Disinfectant fog leaves a PP block through a 24 mm hole in its flat rear face, which is 74 mm wide and 83 mm high with its upright edges rounded by 4 mm, and must be parted to two nozzle tubes, one to each side. With the cover under the block as zero height and the block's middle as x = 0, the hole's centre is 21 mm up; the tubes' shoulders, 25 mm across, seat at x ±40 and 19 mm up, on axes that rise 22° and lie 15 mm behind the block's face. Each tube weighs under 100 g and has an M20 × 1.5 stud 16 mm long, on which a 17 × 2 O-ring lies between 2 and 5.15 mm from the shoulder. Tubes are unscrewed for cleaning, condensate runs back into the block, and 200 pairs are fitted a year.

The block is PP, so I mill the tee from PP as well and weld it to the rear face. At this volume a mould with two threaded cores would not pay.

Its sides lean 22°, so each tube's shoulder meets a square face. It is 30 mm deep and 42 mm high, which leaves 5 mm of wall beside the threads. A pocket of 46 × 26 mm, 26 mm deep and open toward the block, covers the 24 mm hole and meets both ports.

Each port starts with a bore of 20.3 mm, 5.15 mm deep, in which the O-ring is squeezed by (2 − 1.65) / 2 = 17.5%. A 20° cone, 1.5 mm long with rounded edges, leads the ring in, and it ends ahead of the ring's seat.

The thread follows, cut to 18 mm deep for the 16 mm stud. The drill goes to 21 mm and breaks into the pocket, with 2.5 mm left below it. The slope lets condensate run back from the tubes; a little stays in the port ends, which lie lower than the hole, and 1 mm deep in the pocket, whose floor is 8 mm up while the hole starts at 9 mm. That falls short of the brief, and no other pocket cures it, as the stud's own end reaches down to 19 − 16 sin 22° − 10 cos 22° = 3.7 mm. So the port ends and the pocket must be wiped out through the ports whenever the tubes are off for cleaning.

The model, in build123d:

```python
"""Nozzle tee."""

import math
from functools import cache
from build123d import *

def sin(degrees): return math.sin(math.radians(degrees))


def cos(degrees): return math.cos(math.radians(degrees))


def tan(degrees): return math.tan(math.radians(degrees))


SIDES = (1, -1)
BLOCK_Y = (-34, 59)
TEE_W, TEE_H, PORT, NOZZLE_RISE = 30, 42, (40, 19), 22
TEE_Y = BLOCK_Y[1] + TEE_W / 2
PASSAGE_Z = 21
TEE_ROOM = (46, 26, 5.5)
TEE_DEPTH = 26
NOZZLE_THREAD = 20
NOZZLE_PITCH = 1.5
NOZZLE_STUD = 16
SEAL_GROOVE, SEAL_BORE, SEAL_NECK = (17, 3.15), 20.3, 2  # the neck keeps the O-ring behind the lead-in
SEAL_LEAD_IN, SEAL_LEAD_ANGLE, SEAL_LEAD_EDGE = 1.5, 20, 0.3  # ISO 3601-2
SEAL_DEPTH = SEAL_NECK + SEAL_GROOVE[1]
SUB = Mode.SUBTRACT


def path(points, radii):
    """Lines through the points, with each inner corner rounded by its radius."""
    points, edges = [Vector(*p) for p in points], []
    last = points[0]
    for before, corner, after, r in zip(points, points[1:], points[2:], radii):
        a, b = (before - corner).normalized(), (after - corner).normalized()
        half = a.get_angle(b) / 2
        start, end = corner + a * (r / tan(half)), corner + b * (r / tan(half))
        edges.append(Edge.make_line(last, start))
        if r:
            edges.append(Edge.make_three_point_arc(start, corner + (a + b).normalized() * (r / sin(half) - r), end))
        last = end
    return edges + [Edge.make_line(last, points[-1])]


def outline(points, radii=None):
    """A closed outline whose first corner is sharp."""
    return Face(Wire(path([*points, points[0]], radii or [0] * len(points))))


def prism(face, start, end, plane=Plane.XY, mode=Mode.ADD):
    with BuildSketch(plane.offset(start)) as sketch:
        add(face)
    extrude(sketch.sketch, end - start, mode=mode)


def rods(points, d, start, end, plane=Plane.XY, mode=Mode.ADD):
    with BuildSketch(plane.offset(start)) as sketch:
        with Locations(*points):
            Circle(d / 2)
    extrude(sketch.sketch, end - start, mode=mode)


def holes(points, d, start, end, plane=Plane.XY):
    rods(points, d, start, end, plane, SUB)


def slab(w, h, start, end, at=(0, 0), r=0, plane=Plane.XY, mode=Mode.ADD):
    with BuildSketch(plane.offset(start)) as sketch:
        with Locations(at):
            if 2 * r == min(w, h):
                SlotOverall(max(w, h), 2 * r, rotation=90 * (h > w))
            elif r:
                RectangleRounded(w, h, r)
            else:
                Rectangle(w, h)
    extrude(sketch.sketch, end - start, mode=mode)


O = [(0, 0)]


def radial(azimuth, z=0):
    """An upright plane through the Z axis whose normal points outward at this azimuth, counted from -Y toward +X."""
    return Plane((0, 0, z), (cos(azimuth), sin(azimuth), 0), (sin(azimuth), -cos(azimuth), 0))


def tee_face():
    foot, crown = PORT[0] + PORT[1] * tan(NOZZLE_RISE), PORT[0] - (TEE_H - PORT[1]) * tan(NOZZLE_RISE)
    return outline([(-foot, 0), (foot, 0), (crown, TEE_H), (-crown, TEE_H)], [0, 6, 6])


def port_plane(side):
    """The face on which a nozzle tube seats, in the tee."""
    return Plane((side * PORT[0], TEE_Y, PORT[1]), (0, 1, 0), (side * cos(NOZZLE_RISE), 0, sin(NOZZLE_RISE)))


def seal_seat():
    """Half the section of a port's mouth: a cone with rounded edges leads the O-ring into its bore."""
    r = SEAL_BORE / 2
    mouth = r + SEAL_LEAD_IN * tan(SEAL_LEAD_ANGLE)
    return outline([(0, 1), (0, -SEAL_DEPTH), (r, -SEAL_DEPTH), (r, -SEAL_LEAD_IN), (mouth, 0), (mouth + 1, 0), (mouth + 1, 1)], [0, 0, SEAL_LEAD_EDGE, SEAL_LEAD_EDGE, 0, 0])


PORT_TAP, PORT_DRILL = NOZZLE_STUD + 2, NOZZLE_STUD + 5


@cache
def make_nozzle_tee():
    """It parts the mist to both tubes. z = 0 is the cover under the block, and the block's rear face lies at y = 59."""
    back = radial(180)
    with BuildPart() as tee:
        prism(tee_face(), BLOCK_Y[1], BLOCK_Y[1] + TEE_W, back)
        slab(*TEE_ROOM[:2], BLOCK_Y[1], BLOCK_Y[1] + TEE_DEPTH, (0, PASSAGE_Z), TEE_ROOM[2], back, SUB)
        for s in SIDES:
            port = port_plane(s)
            with BuildSketch(Plane(port.location * Plane.XZ.location)) as seat:
                add(seal_seat())
            revolve(seat.sketch, Axis(port.origin, port.z_dir), mode=SUB)
            holes(O, NOZZLE_THREAD, 0, -PORT_TAP, port)
            holes(O, NOZZLE_THREAD - NOZZLE_PITCH, 0, -PORT_DRILL, port)
    return tee.part


result = make_nozzle_tee()
```
